The underside of a small servo needs a cover that closes the case, takes the heads of its four long screws and holds the control board up. With sizes in mm, z up from the servo's floor and x from its middle, it meets the case at z 4.1 on a 40.2 x 20.2 outline, where the case's wall has a rebate 0.7 wide and 0.9 deep along both sides and the motor end; the 1.8 screws stand on 34.8 x 14.8, with heads 3.4 across and 1.5 high that may not stand proud. The motor reaches down to z 1.3 at x -6.85, the board's underside lies at z 4.7 with free edges at x 1.2 and 13.9 beyond y 7.8 on both sides, and half of a rubber grommet, 5.8 x 3.0 in its groove with 7.6 x 4.9 flanges, sits in the end wall at x 20; 50,000 a year, dry, up to 40 °C.

Only 1.3 mm lies under the motor, so the floor is 1.0 mm thick and leaves 0.3 mm of air. PA6-GF30 is stiff enough at that thickness, and moulding gives floor, posts and lip in one shot.

The screw heads sink into counterbores 3.6 mm wide and 1.8 mm deep, which puts them 0.3 mm inside the floor. Under each head 2.3 mm of plastic is left to clamp.

A lip 0.6 mm thick and 0.7 mm high enters the case's rebate with 0.1 mm of play to the wall. It locates the cover and makes dust turn a corner.

Four posts rise to 0.05 mm below the board, near its edges. Two of them are tied to the screw posts.

The end wall is thickened between its screw posts, and a notch with an outer rebate takes the lower half of the grommet, so that its flange lies flush.

The part in CadQuery (millimetres):

```python
"""Bottom cover."""

from math import radians, tan
import cadquery as cq

LENGTH, WIDTH, CORNER_R = 40.0, 20.0, 0.6  # at the upper seam
LOWER_SEAM, UPPER_SEAM = 4.1, 15.4
DRAFT = 0.5
EDGE_R = 0.3
CASE_WALL = 1.3
FLOOR = 1.0
RIB = 1.0
INSIDE_R = 0.4
FLOOR_R = 0.3
MOULD_PLAY = 0.1
LOWER_LIP, LOWER_LIP_H = 0.6, 0.7
SCREW_PITCH = (34.8, 14.8)
SCREW_SEAT = 1.8
SCREW_CLEAR = 2.1
HEAD_BORE = 3.6
BOTTOM_POST_R = 2.6
THRUST_GAP = 0.05
BOARD_Z = 4.7
LEDGE_X, LEDGE_Y = (1.2, 13.9), 7.8
NOTCH = (5.8, 3.0)
GROMMET_FLANGE = (7.6, 4.9)
GROMMET_R = 1.45
GROMMET_FLANGE_T, GROMMET_GROOVE = 0.8, 0.8  # the outer flange lies flush, so that the body passes a cut-out of 41 x 20.5


def above(z):
    return cq.Workplane("XY", origin=(0, 0, z))


def lean(height, angle=DRAFT):
    return height * tan(radians(angle))


FLARE = round(lean(UPPER_SEAM - LOWER_SEAM), 2)  # the middle case is this much wider a side at its foot
GROMMET_X = LENGTH / 2 + FLARE - GROMMET_FLANGE_T - GROMMET_GROOVE  # the inner face of the wall that holds it
SCREWS = [(i * SCREW_PITCH[0] / 2, j * SCREW_PITCH[1] / 2) for i in (-1, 1) for j in (-1, 1)]


def rounded(length, width, r):
    return cq.Sketch().rect(length, width).vertices().fillet(r)


def room(wall, post_r, corner_r=INSIDE_R):
    """The plan inside the walls, with a screw post in each corner."""
    x, y = (pitch / 2 - post_r + 0.01 for pitch in SCREW_PITCH)
    return (
        cq.Sketch()
        .rect(LENGTH - 2 * wall, WIDTH - 2 * wall)
        .rarray(SCREW_PITCH[0] + WIDTH - 2 * post_r, SCREW_PITCH[1] + WIDTH - 2 * post_r, 2, 2)
        .rect(WIDTH, WIDTH, mode="s")
        .reset()
        .vertices("<X or >X or <Y or >Y")
        .fillet(corner_r)
        .reset()
        .vertices(cq.selectors.BoxSelector((-x, -y, -1), (x, y, 1)))
        .fillet(post_r)
        .reset()
    )


def basin(plan, rim, floor):
    """A moulded room from its rim to its floor, rounded where the floor meets the walls."""
    return above(rim).placeSketch(plan).extrude(floor - rim, taper=DRAFT).faces("<Z").edges().fillet(FLOOR_R)


def cable_wall(end):
    """The end wall is thicker between its screw posts, from the lower seam to that height."""
    height = LOWER_SEAM - end
    return (
        above(end)
        .moveTo(GROMMET_X + GROMMET_GROOVE / 2, 0)
        .rect(GROMMET_GROOVE + 2 * lean(height), SCREW_PITCH[1] - HEAD_BORE + 2 * lean(height))
        .extrude(height, taper=DRAFT)
    )


def cable_notch():
    """Half of it lies on each side of the lower seam, with a rebate for the grommet's outer flange."""
    notch = (
        cq.Workplane("YZ", origin=(GROMMET_X - GROMMET_FLANGE_T, 0, LOWER_SEAM))
        .placeSketch(rounded(*NOTCH, GROMMET_R))
        .extrude(LENGTH)
    )
    rebate = (
        cq.Workplane("YZ", origin=(GROMMET_X + GROMMET_GROOVE, 0, LOWER_SEAM))
        .placeSketch(rounded(*(side + 2 * MOULD_PLAY for side in GROMMET_FLANGE), GROMMET_R + MOULD_PLAY))
        .extrude(LENGTH)
    )
    return notch.union(rebate)


def lower_lip():
    """The lip runs along both sides and the motor end, between the screw posts."""
    wall = CASE_WALL - FLARE
    run_x, run_y = (pitch - 2 * (BOTTOM_POST_R + INSIDE_R) for pitch in SCREW_PITCH)
    return (
        above(LOWER_SEAM)
        .rarray(1, WIDTH - 2 * wall + LOWER_LIP, 1, 2)
        .rect(run_x, LOWER_LIP)
        .extrude(LOWER_LIP_H, taper=4 * DRAFT)
        .moveTo(-LENGTH / 2 + wall - LOWER_LIP / 2, 0)
        .rect(LOWER_LIP, run_y)
        .extrude(LOWER_LIP_H, taper=4 * DRAFT)
    )


def ledges(places, end, width=RIB):
    outer = WIDTH / 2 - CASE_WALL + 0.4
    return (
        above(FLOOR)
        .pushPoints([(x, side * (LEDGE_Y + outer) / 2) for x in places for side in (-1, 1)])
        .rect(width, outer - LEDGE_Y)
        .extrude(end - FLOOR, taper=DRAFT)
    )


def bottom_skin():
    skin = (
        above(LOWER_SEAM)
        .placeSketch(rounded(LENGTH + 2 * FLARE, WIDTH + 2 * FLARE, CORNER_R + FLARE))
        .extrude(-LOWER_SEAM, taper=DRAFT)
        .faces("<Z")
        .edges()
        .fillet(EDGE_R)
    )
    # the heads lie sunk
    heads = above(0).pushPoints(SCREWS).circle(HEAD_BORE / 2).extrude(SCREW_SEAT, taper=DRAFT)
    return skin.cut(heads)


cover = (
    bottom_skin()
    .cut(basin(room(CASE_WALL - FLARE, BOTTOM_POST_R), LOWER_SEAM, FLOOR))
    .union(cable_wall(FLOOR))
    .union(lower_lip())
    # four posts keep the board under its ledges; two are tied to the screw posts
    .union(ledges(LEDGE_X, BOARD_Z - THRUST_GAP))
    .union(ledges([LEDGE_X[1] + RIB * 0.75], LOWER_SEAM))
    .cut(above(SCREW_SEAT).pushPoints(SCREWS).circle(SCREW_CLEAR / 2).extrude(LOWER_SEAM - SCREW_SEAT))
    .cut(cable_notch())
)

result = cover
```
